Four posts under a cart's lifting deck slide in bushes on the frame and take the sideways load when the cart brakes, up to 600 N on one post. Measured down from the deck's underside, the bronze bush, 25 mm in bore and 25 mm long, has its top at 17 mm with the deck lowered and at 67 mm with it raised 50 mm, and below it a 27 mm bore is free to 184 mm in the lowered position. The aluminium deck offers a 25 mm recess, 4 mm deep, with 20 mm of M12 thread beyond it; under load it leans the post by up to 0.4 mm at the bush, and 400 posts are needed a year.

Raised, the bush ends 92 mm below the deck. The post reaches 101 mm, so it never leaves the bush.

It is turned from C45, induction hardened where it slides, and ground. The shank is 24 mm, which gives 0.5 mm of play all round, more than the 0.4 mm lean, so a sagging deck does not jam it. A 24.98 mm collar fits the recess and sets the position.

An M12 stud, 16 mm long, pulls the shoulder against the deck. With 600 N at mid-bush, 84 mm from that face, the joint sees 50 N m. It needs about 13 kN of clamping to stay closed, or 193 MPa in the stud's 9.4 mm neck.

Two flats, 22 mm apart, take a spanner. The lower end tapers by 1.5 mm a side over 3 mm to enter the bush.

The model, in FreeCAD:

```python
"""Guide post, modelled upside down: z = 0 is its shoulder, which seats 4 mm above the deck's underside, and Z points down to its free end."""

import math
import FreeCAD as App
import Part
from FreeCAD import Vector

LEAD_IN = 0.5
CENTRE_D = 4  # centre holes, 60 degrees


def tan(degrees):
    return math.tan(math.radians(degrees))


STUD_L, STUD_NECK = 16, 9.4  # M12 stud, and the neck between its thread and the shoulder
SLIP = 0.02
POST_D = 25
POST_L = 105
POST_FLATS = 22
POST_COLLAR = 6
GUIDE_PLAY = 1  # the laden deck splays each post by 0.2 at its bush, and by 0.4 when raised


def turned(profile):
    """A body of revolution about Z through (diameter, z) corners."""
    points = [Vector(d / 2, 0, z) for d, z in profile]
    face = Part.Face(Part.makePolygon(points + points[:1]))
    return face.revolve(Vector(0, 0, 0), Vector(0, 0, 1), 360)


STUD = [(0, -STUD_L), (10, -STUD_L), (12, 1 - STUD_L), (12, -3), (STUD_NECK, -3), (STUD_NECK, 0)]
POST_PILOT, POST_RUN = POST_D - SLIP, POST_D - GUIDE_PLAY
POST_PROFILE = [*STUD, (POST_PILOT - 1, 0), (POST_PILOT, LEAD_IN), (POST_PILOT, POST_COLLAR), (POST_RUN, POST_COLLAR), (POST_RUN, POST_L - 3), (POST_RUN - 3, POST_L), (0, POST_L)]
POST_FLATS_AT = (8, 20)


def centre_hole(z):
    """A centre hole in the end face at z of a shaft that lies about the origin."""
    return turned([(0, z), (CENTRE_D, z), (0, z - math.copysign(CENTRE_D / 2 / tan(30), z))])


post = turned(POST_PROFILE)
for x in (-POST_FLATS / 2 - 4, POST_FLATS / 2):
    corner = Vector(x, -POST_D / 2, POST_FLATS_AT[0])
    post = post.cut(Part.makeBox(4, POST_D, POST_FLATS_AT[1] - POST_FLATS_AT[0], corner))  # spanner flats
post = post.cut(centre_hole(POST_L))

result = post
Part.show(result)
```
